Under an upholstered chair seat, the cover's raw hems and their staples need hiding. The plywood board is 438 mm long in the middle and 412 wide, its front and rear edges bowed by 27 mm and its corners rounded to 20, and the hems reach about 25 mm in from its front and rear edges and 19 from its sides; steel parts screwed hard against the bare board occupy two strips 32 mm wide, 170 either side of the centreline, from 53 to 331 mm ahead of the rear edge, and two areas 60 mm long, from 1.5 mm on one side of the centreline to 26 on the other, with their middles 161 and 340 ahead of that edge. It is rarely seen, carries nothing, and 30,000 are needed a year.

Nothing loads this piece, so a black nonwoven 0.5 mm thick is enough. It doesn't fray, so its own edges need no hem. It is cut in one stroke on a steel-rule die.

Its outline is the board's, so it covers the hems right to the edge. It is stapled on over them, with the staples 11 mm in.

The steel parts have to bear on wood. Soft cloth under them would settle and the screws would lose their grip. So I cut four windows: two of 282 × 35 mm for the strips, which leaves 2 mm at each end and 1.5 at each side, and two of 64 × 36 mm for the smaller areas. Outside the long windows a strip 18.5 mm wide remains, enough for the staples. It is 0.5 mm too narrow for side hems that reach 19 mm in, though, and their raw edge would show beside the steel. So I ask the designer of the cover's side panels to cut those hems 2 mm shorter, to end 17 mm in; the cloth then laps over them by 1.5 mm.

The part in FreeCAD (millimetres):

```python
"""Dust cloth. It hides the cover's hems and their staples. Cut-outs let the rails (the two long strips) and the brackets (the two smaller areas) bear on the bare board.

x runs forward from the seat's hinge axis, which lies 93 mm ahead of the middle of the board's rear edge; y runs to the sitter's left.
"""

import FreeCAD as App
import Part
from FreeCAD import Vector

SIDES = (-1, 1)  # the sitter's right, then left
DUST_T = 0.5
BOARD_REAR = -93
BOARD_FRONT = 345
BOARD_HALF = 206
BOARD_BOW = 27
BOARD_R = 20
RAIL_Y = 170
RAIL_W = 32
RAIL_REAR = -40
RAIL_FRONT = 238
SEAT_PIN = Vector(68, 0, 1.5)
LINK_T = 2.5
BRACKET_L = 60
BRACKET_W = 26
LATCH_PIN = Vector(247, 0, SEAT_PIN.z)
BRACKET_PINS = (SEAT_PIN, LATCH_PIN)


def round_corners(solid, radius):
    upright = [e for e in solid.Edges if abs(e.tangentAt(e.FirstParameter).z) > 0.99]
    return solid.makeFillet(radius, upright)


def cutout(x, y, length, width):
    corner = Vector(x - length / 2, y - width / 2, 0)
    return round_corners(Part.makeBox(length, width, DUST_T, corner), 4)


rear_left = Vector(BOARD_REAR + BOARD_BOW, BOARD_HALF, 0)
rear_right = Vector(BOARD_REAR + BOARD_BOW, -BOARD_HALF, 0)
front_right = Vector(BOARD_FRONT - BOARD_BOW, -BOARD_HALF, 0)
front_left = Vector(BOARD_FRONT - BOARD_BOW, BOARD_HALF, 0)
outline = Part.Wire([
    Part.Arc(rear_left, Vector(BOARD_REAR, 0, 0), rear_right).toShape(),
    Part.LineSegment(rear_right, front_right).toShape(),
    Part.Arc(front_right, Vector(BOARD_FRONT, 0, 0), front_left).toShape(),
    Part.LineSegment(front_left, rear_left).toShape(),
])
cloth = round_corners(Part.Face(outline).extrude(Vector(0, 0, DUST_T)), BOARD_R)

cutouts = [
    cutout((RAIL_REAR + RAIL_FRONT) / 2, side * RAIL_Y, RAIL_FRONT - RAIL_REAR + 4, RAIL_W + 3)
    for side in SIDES
]
cutouts += [
    cutout(pin.x, BRACKET_W / 2 - LINK_T, BRACKET_L + 4, BRACKET_W + 10)
    for pin in BRACKET_PINS
]

result = cloth.cut(cutouts)
Part.show(result)
```
